Eight setting keys stand on a raised deck at the rear of a hand-held tester. This part hides them against accidental presses, and a thumb slides it back 40 mm to bare them.

Datum: the deck's front end, in the middle, level with the shoulders beside it. x runs rearward, z up, in mm.

- Deck: to x 62.4, 58.2 wide, top at z 10.5; key tops at z 11.7
- Keys: 6.5 long and 8.5 wide, centred at x 10.7, 22.2 and 33.7, y 0 and ±15, with none in the middle place; each switches when pushed down 1.1
- A groove along the foot of each flank: 1.8 high, its floor at y ±28.1, open at the rear
- Two stop screws, 1.7 thick, at x 48.7, y ±7.5, ending at z 11.5
- A sprung detent, 9 wide, with its crest at x 54.7, and at z 12.4 when free
- A rear door within y ±26 and below z 10.3, which must stay free
- The housing in front, to be met flush: 64.1 wide at z 0, top at z 13.9

A hand may press on top with 50 N. Hands are oily. We need 10,000 a year.

The cover is a box open below and in front, moulded in PC-ABS. Its roof is 1.6 mm thick in front and about 2.1 at the rear, because the inside tapers for the mould.

Two lips on each side reach 0.9 mm into the deck's grooves. The front pair is 19.7 mm long and is still fully in the groove with the cover open. The rear pair then hangs free, so its front corners slope 0.8 mm over 2.5 mm to find the groove again.

Two lugs under the roof meet the stop screws after 40 mm, overlapping them by 0.8 mm. Two V notches, also 40 mm apart, give the detent a place at each end. The rear wall is cut away round the door, which stays in place when the cover moves.

Ten grooves on each flank, 0.25 mm deep, give an oily thumb some hold.

The roof is drawn 0.3 mm above the rear keys, but the cover has 0.1 mm of play over the shoulders: pressed down on them, it clears the keys by only 0.2 mm. Taken as a hinged plate 60 mm square and 1.9 mm thick, with E = 2300 MPa, the roof sags under a spread 50 N by 0.0444 × 50 × 60² / (2300 × 1.9³) = 0.5 mm, and the rear wall, cut away over the door, gives and adds to that. The open front sinks only 0.1 mm before the two stop lugs stand on the deck and hold it up. So the roof comes down on the rear keys. They switch only when pushed down 1.1 mm; whether a hand gets that far has to be tested.

The part in build123d (millimetres):

```python
"""Cover. The brief's datum lies at x = 95.3, z = 34.7 here."""

import functools
import math
from build123d import *
from build123d import draft as draft_faces

ADD, CUT, KEEP = Mode.ADD, Mode.SUBTRACT, Mode.INTERSECT
SIDES = (1, -1)
FAR = 200  # past every face
RIB_DRAFT = 0.5
BLEND_R, ROOT_R = 0.6, 0.4  # inside corners of walls, and of ribs and bosses
GAP = 0.1  # on each side of what a moulding locates
GATE_SINK, GATE_DRAFT = 0.5, 10  # a pocket that gives a gate's stub room
LENGTH = 160
WIDTH = 65.8
TOP = 48.6
WIDEST_X, WIDEST_Z, SIDE_RADIUS, SIDE_LEAN, REAR_LEAN = 135, 29, 1750, 4, 1
FACET_Y, FACET_Z, FACET_SWEEP, FACET_LEAN = 12.5, 12, 24, 11
BROW_X, CREST_X, CREST_R, TOP_SLOPE = 12, 93, 40, 1.7
CORNER_R, EDGE_R = 4.5, 1.2
NOTCH_Z = 14
NOTCH_RIM = 1.2
WINDOW_T = 1
MASK_T = 0.2
DECK_T = 1.8
COVER_X, COVER_Z, COVER_TRAVEL, COVER_LIP_X = 95.3, 34.7, 40, 157.8
COVER_INNER_HALF, COVER_INNER_LEAN, COVER_CEILING = 30.4, 2, 47
DIMPLE_X, DIMPLE_PITCH, DIMPLE_COUNT, DIMPLE_D, DIMPLE_DEPTH = 127.3, 2, (30, 29), 1.1, 0.1
THUMB_X, THUMB_Z, THUMB_PITCH, THUMB_COUNT, THUMB_W, THUMB_DEPTH = 98, 36.3, 1.5, 10, 1.1, 0.25
KEY_DECK_Z = 45.2
RAIL_Y = 28.2
RAIL_H = 1.5
RAIL_PLAY = 0.1
RAILS_X = [(COVER_X, 115), (148, 155)]
COVER_GATE_AT, COVER_GATE_POCKET = (112, COVER_INNER_HALF), 2.8
RAIL_NOSE = (2.5, 0.8)  # length and rise of the slope that steers each rear lip into its groove
STOP_SCREWS = [(144, side * 7.5) for side in SIDES]
STOP_SCREW = (1.7, 5)
STOP_W = 3
STOP_T = 1.5
DETENT_X = 150
DETENT_W = 9
DETENT_NOTCH = (2, 0.3)
PAD_X = 117.5
PORT_HALF = 26
PORT_Z = (2.5, 45)
PORT_R = (1.2, 2)
WINDOW_SINK = WINDOW_T + MASK_T
RAIL_ROOF = COVER_Z + RAIL_H + 3 * RAIL_PLAY
DOWN = Rot(180, 0, 0)


def tan(degrees):
    return math.tan(math.radians(degrees))


def polygon(plane, points):
    """A sketch through points (u, v), or (u, v, corner radius)."""
    area = sum(a[0] * b[1] - b[0] * a[1] for a, b in zip(points, [*points[1:], points[0]]))
    with BuildSketch(plane) as sketch:
        Polygon(*[p[:2] for p in points[:: 1 if area > 0 else -1]], align=None)
        for u, v, radius in (p for p in points if len(p) > 2 and p[2]):
            fillet(sketch.vertices().sort_by_distance((u, v, 0))[0], radius)
    return sketch.sketch


def span(middle, size):
    return (middle - size / 2, middle + size / 2)


def both(half):
    return (-half, half)


def upright(points):
    """A closed outline from its half on +u."""
    return [*points, *[(-p[0], *p[1:]) for p in points[::-1] if p[0]]]


def pad(points, z, draft=0, mode=ADD, edge=0, plane=Plane.XY):
    """An outline (x, y), extruded from z[0] to z[1]; it narrows by the draft on its way, and its far end has edges of radius edge."""
    way, turn = (1, Location()) if z[1] > z[0] else (-1, DOWN)
    with BuildPart() as boss:
        extrude(polygon(Plane.XY, [(x, way * y, *radius) for x, y, *radius in points]), abs(z[1] - z[0]))
        if draft:
            draft_faces(boss.faces().sort_by(Axis.Z)[1:-1], Plane.XY, draft)
        if edge:
            fillet(boss.faces().sort_by(Axis.Z)[-1].edges(), edge)
    add(plane.offset(z[0]) * (turn * boss.part), mode=mode)


def block(x, y, z, r=0, draft=0, mode=ADD, edge=0):
    pad([(x[0], y[0], r), (x[1], y[0], r), (x[1], y[1], r), (x[0], y[1], r)], z, draft, mode, edge)


def run_x(points, x, mode=ADD):
    """An outline (y, z), extruded from x[0] to x[1]."""
    extrude(polygon(Plane.YZ.offset(min(x)), points), abs(x[1] - x[0]), dir=(1, 0, 0), mode=mode)


def pad_x(points, x, draft, mode=ADD):
    """An outline (y, z), extruded from x[0] to x[1]; it narrows by the draft on its way."""
    pad(points, x, draft, mode, plane=Plane.YZ)


def run_y(points, y, mode=ADD):
    """An outline (x, z), extruded from y[0] to y[1]."""
    extrude(polygon(Plane.XZ.offset(-min(y)), points), abs(y[1] - y[0]), dir=(0, 1, 0), mode=mode)


def posts(places, d, z, draft=0, mode=ADD):
    """Round bosses or holes at places (x, y), of diameter d at z[0]."""
    height, stand = abs(z[1] - z[0]), (Align.CENTER, Align.CENTER, Align.MIN)
    with Locations(*[Pos(x, y, z[0]) * Rot(180 * (z[1] < z[0]), 0, 0) for x, y in places]):
        if draft:
            Cone(d / 2, d / 2 - height * tan(draft), height, align=stand, mode=mode)
        else:
            Cylinder(d / 2, height, align=stand, mode=mode)


def face_at(part, point):
    return min(part.faces().filter_by(GeomType.PLANE), key=lambda face: face.distance_to(point))


def roots(part, point):
    """The edges round all that stands free on the face at a point."""
    return [edge for wire in face_at(part, point).inner_wires() for edge in wire.edges()]


def half_width(x, z):
    return WIDTH / 2 - (x - WIDEST_X) ** 2 / (2 * SIDE_RADIUS) - (z - WIDEST_Z) * tan(SIDE_LEAN)


def top_z(x):
    return TOP - max(CREST_X - x, 0) * tan(TOP_SLOPE)


@functools.cache
def shell_form(inset=0):
    """Shell and cover as one solid, carried down to the floor; with an inset, the room inside them."""
    drop = inset and WINDOW_SINK + DECK_T
    chin = NOTCH_Z + NOTCH_RIM + 1
    rake = BROW_X / (top_z(BROW_X) - chin)
    nose = inset * math.hypot(1, rake)
    brow = BROW_X + nose - drop * rake
    with BuildPart() as form:
        run_y([(-10, 50), (-10, 0), *[(LENGTH - inset - (z - WIDEST_Z) * tan(REAR_LEAN), z) for z in (0, 50)]], both(40))
        for side in SIDES:  # a bowed flank and a swept facet
            with Locations(Pos(WIDEST_X, side * (WIDTH / 2 - inset - SIDE_RADIUS), WIDEST_Z)):
                Cone(SIDE_RADIUS + 30 * tan(SIDE_LEAN), SIDE_RADIUS - 30 * tan(SIDE_LEAN), 60, mode=KEEP)
            split(bisect_by=Plane((0, side * FACET_Y, FACET_Z), z_dir=(1, -side * tan(FACET_SWEEP), -tan(FACET_LEAN))).offset(inset))
        for x, radius in ((BROW_X, CORNER_R - inset), (LENGTH, BLEND_R + 0.2 if inset else EDGE_R + 0.2)):
            fillet([e for e in form.edges() if abs(e.center().X - x) < 8 and e.bounding_box().size.Z > 40], radius)
        run_y([(nose, -1), (nose, chin), (brow, top_z(brow) - drop), (CREST_X, TOP - drop, CREST_R), (FAR, TOP - drop), (FAR, -1)], both(FAR), KEEP)
        rim = [e for e in form.edges() if e.bounding_box().min.Z > top_z(0) - drop]
        fillet([e for e in rim if abs(e.center().Y) > 1 or abs(e.center().X - CREST_X) > 2], BLEND_R if inset else EDGE_R)
    return form.part


def cover_room():
    """The room over the key deck; it narrows toward the rear, for draft"""
    lean = (COVER_CEILING - COVER_Z) * tan(COVER_INNER_LEAN)
    with BuildPart() as room:
        pad_x(upright([(COVER_INNER_HALF, COVER_Z - 1), (COVER_INNER_HALF - lean, COVER_CEILING)]), (COVER_X, COVER_LIP_X), RIB_DRAFT)
        fillet([e for e in room.edges() if e.center().X > COVER_X + 1 and e.center().Z > COVER_Z], ROOT_R)
    return room.part


def rail_tops():
    """Front and rear end (x, z) of the top of each lip; they rise toward the rear, for draft."""
    tops, high = [], RAIL_ROOF - RAIL_PLAY / 2
    for front, rear in RAILS_X[::-1]:
        low = high - (rear - front) * tan(RIB_DRAFT)
        tops.insert(0, ((front, low), (rear, high)))
        high = low
    return tops


underside = COVER_Z + RAIL_PLAY
with BuildPart() as cover:
    add(shell_form())
    block((COVER_X, FAR), both(FAR), (underside, FAR), mode=KEEP)
    mouth = cover.faces().sort_by(Axis.X)[0]
    chamfer(mouth.edges().filter_by_position(Axis.Z, underside + 1, FAR), 0.2)
    add(cover_room(), mode=CUT)
    run_x(upright([(PORT_HALF + GAP, COVER_Z), (PORT_HALF, PORT_Z[1], PORT_R[1])]), (COVER_LIP_X - 1, FAR), CUT)
    # Two lips on each side run in the rail groove; the rear ones leave it, and have a nose to find it again
    for front, rear in rail_tops():
        for side in SIDES:
            run_y([front, rear, (rear[0], underside), (front[0], underside)], (side * RAIL_Y, side * (COVER_INNER_HALF + 2 * GAP)))
    nose, (run, rise) = RAILS_X[-1][0], RAIL_NOSE
    for side in SIDES:
        pad([(nose, side * RAIL_Y), (nose + run, side * RAIL_Y), (nose, side * (RAIL_Y + rise))], (underside, RAIL_ROOF), mode=CUT)
    posts([COVER_GATE_AT], COVER_GATE_POCKET, (underside, underside + GATE_SINK), GATE_DRAFT, CUT)
    # Stop lugs and the detent's two notches
    for x, y in STOP_SCREWS:
        stop = x - STOP_SCREW[0] / 2 - COVER_TRAVEL
        block((stop - STOP_T, stop), span(y, STOP_W), (COVER_CEILING, KEY_DECK_Z + 2 * GAP), r=ROOT_R)
    fillet(roots(cover, (PAD_X, 0, COVER_CEILING)), ROOT_R)
    for x in (DETENT_X, DETENT_X - COVER_TRAVEL):
        z = COVER_CEILING - (x - COVER_X) * tan(RIB_DRAFT)
        run_y([*[(end, z - GAP) for end in span(x, DETENT_NOTCH[0])], (x, z + DETENT_NOTCH[1])], span(0, DETENT_W + 1), CUT)
    # Thumb grips: V grooves that run out at the top of each flank
    for side in SIDES:
        for x in (THUMB_X + k * THUMB_PITCH for k in range(THUMB_COUNT)):
            flank = half_width(x, THUMB_Z)
            groove = [(x, side * (flank - THUMB_DEPTH)), *[(edge, side * (flank + THUMB_DEPTH / 4)) for edge in span(x, 1.25 * THUMB_W)]]
            extrude(polygon(Plane.XY.offset(THUMB_Z), groove), TOP - THUMB_Z, dir=(0, -side * tan(SIDE_LEAN), 1), mode=CUT)
    # Dimpled top
    with Locations((DIMPLE_X, 0, TOP - DIMPLE_DEPTH)):
        with GridLocations(DIMPLE_PITCH, DIMPLE_PITCH, *DIMPLE_COUNT):
            Cone(0, DIMPLE_D, 2 * DIMPLE_DEPTH, align=(Align.CENTER, Align.CENTER, Align.MIN), mode=CUT)

result = cover.part
```
